This part covers the rear half of a robot's base; 100 a year are needed. Heights count from the bottom plate's top face, lengths from the drive axle, where a like front half begins. The plate is 476 mm wide and reaches 256 back, with a 760 mm bow and 48 mm corners. The deck's top is 170 up, its edge 12 inside the plate's outline; a 3 mm cover on it, 24.5 inside that outline, should end flush. Allow 1.4 mm of height error in the stack. A service panel 168 wide fills the middle from 1 to 155 up, and a battery slides out at plate level behind it. Two 22 mm pull knobs sit 160 to either side, 143 up. Two 22 mm sensors, for walls up to 3.2 mm, snap in square to the surface, 130 to either side and 115 up. Four ABS lugs, bonded inside the wall at plate level, take screws from below through the plate: two sit 97 back at the sides, two at the rear 116 to either side.

A deep, curved cover at 100 a year suits vacuum forming in a hollow tool, which gives a clean outside. I take ABS with a nominal 3 mm wall, to end flush with the deck's cover and to suit the snap-in sensors. A formed wall varies by more than the 0.2 mm that the sensors leave, so it is measured at their holes and, where it is over 3.2 mm, spot-faced from inside. The top is measured along its routed edge too: where it is over 3 mm it is milled from below, and where it is under 3 mm it is packed up with tape on the deck, so that it ends flush with the cover. The walls lean 1.5 degrees to leave the tool.

The shell hangs on the deck by its top, which is routed open 24 mm inside the outline and so overlaps the deck by 12 mm. Its lower rim stops 1.5 mm above the plate, more than the 1.4 mm of height error, so it never props the shell up. The four bonded lugs hold the shell down to the plate. With their feet right on the plate, the same height error would make them prop the shell up or strain their bonds. So they are bonded level with the rim, and slotted shims, slid in under the rim, fill the gap below each lug before its screw is tightened. It ends 0.5 mm short of the axle line, for a 1 mm seam.

The service opening is 170 mm wide, ends 156 mm up and is open at the rim, so that the battery slides straight out. The knobs get 26 mm holes. The sensors' 22 mm holes are cut square to the leaning, bowed wall.

The model, in build123d:

```python
"""Rear shell. In the result z = 0 is the bottom plate's top face, y = 0 is the drive axle and the rear points to -y.

The heights among the constants count from the floor, BASE_Z below the plate's top face.
"""

import functools
import math
from build123d import *

WALL, SEAM, RIM_GAP = 3, 2, 0.2
DRAFT = 1.5  # upright walls lean to leave their hollow tools
BASE_Z, BASE_TOP = 45, 218
BASE_PLAN = (238, 256, 760, 48)  # half width, half depth, radius of the bowed ends, corner radius
BASE_EDGE, BASE_RIM = 7, 24
BASE_RIM_GAP = 1.5  # over the bottom plate: shell, deck and posts together stray by 1.4 in height
BAND_EDGE = 6
DECK_T = 6
DECK_TOP = BASE_TOP - WALL
DECK_Z = DECK_TOP - DECK_T
CASTOR_Y = 160
WHEEL_X = 190
LEVER_Z = -30
RELEASE_X = WHEEL_X + LEVER_Z
RELEASE_Z = 188
KNOB_HOLE = 26
SERVICE = (168, 154)
SERVICE_Z = 123
SONAR_X = 130
SONAR_Z = 160
SONAR_D = 22
SIDES = (-1, 1)


def tan(angle):
    return math.tan(math.radians(angle))


def sag(x, radius):
    """How far a bowed face falls back at x from its middle."""
    return radius - math.sqrt(radius**2 - x**2)


def on_bow(plan, x, inset):
    """The place on the front bow of a plan, that far inside it; its x points inward."""
    _, half_depth, bow, _ = plan
    turn = math.degrees(math.asin(x / (bow - inset)))
    return Location((x, inset - half_depth + sag(x, bow - inset), 0), (0, 0, 90 + turn))


def on_rear(plan, x, z, rise):
    """The place on a drafted rear wall, that far above its rim; its z points out of the wall."""
    spot = Rot(0, 0, 180) * on_bow(plan, -x, rise * tan(DRAFT))
    return Pos(0, 0, z) * spot * Rot(0, DRAFT - 90, 0)


def bowed(plan, inset=0):
    """A plan with straight sides, bowed ends and round corners."""
    half_width, half_depth, bow, corner = (size - inset for size in plan)
    end = half_depth - sag(half_width, bow)
    with BuildSketch() as outline:
        with BuildLine():
            for s in SIDES:
                ThreePointArc((-half_width, s * end), (0, s * half_depth), (half_width, s * end))
                Line((s * half_width, -end), (s * half_width, end))
        make_face()
        fillet(outline.vertices(), max(corner, 3))
    return outline.sketch


def holes(diameter, points):
    """A sketch of round holes."""
    with BuildSketch() as sketch:
        with Locations(*points):
            Circle(diameter / 2)
    return sketch.sketch


def lid(outline, high, edge, inset, below):
    """A drafted lid. With an inset it is the room inside, which runs on below the rim."""
    with BuildPart() as body:
        with BuildSketch(Plane.XY.offset(-below)):
            add(outline(inset - below * tan(DRAFT)))
        extrude(amount=below + high - inset, taper=DRAFT)
        fillet(body.edges().group_by(Axis.Z)[-1], edge - inset)
    return body.part


def formed(body, wall=WALL, rim_gap=RIM_GAP):
    """The skin of a body; its rim is trimmed short by rim_gap, so that it doesn't stand on the plate."""
    with BuildPart() as skin:
        add(body())
        add(body(wall, 5), mode=Mode.SUBTRACT)
        split(bisect_by=Plane.XY.offset(rim_gap))
    return skin.part


def base_body(inset=0, below=0):
    return lid(functools.partial(bowed, BASE_PLAN), BASE_TOP - BASE_Z, BASE_EDGE, inset, below)


SERVICE_OPENING, SERVICE_OPENING_Z = (SERVICE[0] + SEAM, SERVICE[1] + SEAM + 2 * BAND_EDGE), SERVICE_Z - BAND_EDGE  # open at the rim, for the battery


def end_opening(size, z):
    with BuildSketch() as opening:
        with Locations((0, z - BASE_Z)):
            RectangleRounded(*size, BAND_EDGE)
    return opening.sketch


def base_half(opening, z):
    """Half of the base's tub, open on top inside its rim, with an opening in its end."""
    with BuildPart() as half:
        add(formed(base_body, rim_gap=BASE_RIM_GAP))
        split(bisect_by=Plane.XZ.offset(SEAM / 4))
        with BuildSketch(Plane.XY.offset(DECK_Z - BASE_Z)):
            add(bowed(BASE_PLAN, BASE_RIM))
        extrude(amount=2 * DECK_T, mode=Mode.SUBTRACT)
        with BuildSketch(Plane.XZ.offset(CASTOR_Y)):
            add(end_opening(opening, z))
        extrude(amount=BASE_PLAN[1], mode=Mode.SUBTRACT)
    return half.part


def sonar_places():
    return [on_rear(BASE_PLAN, s * SONAR_X, SONAR_Z, SONAR_Z - BASE_Z) for s in SIDES]


def knob_holes():
    return holes(KNOB_HOLE, [(s * RELEASE_X, RELEASE_Z - BASE_Z) for s in SIDES])


with BuildPart() as shell:
    add(base_half(SERVICE_OPENING, SERVICE_OPENING_Z))
    with BuildSketch(Plane.XZ.offset(CASTOR_Y)):
        add(knob_holes())
    extrude(amount=BASE_PLAN[1], mode=Mode.SUBTRACT)
    with Locations(*[Location((0, 0, -BASE_Z), (0, 0, 180)) * place for place in sonar_places()]):
        Cylinder(SONAR_D / 2, 4 * WALL, mode=Mode.SUBTRACT)

result = shell.part
```
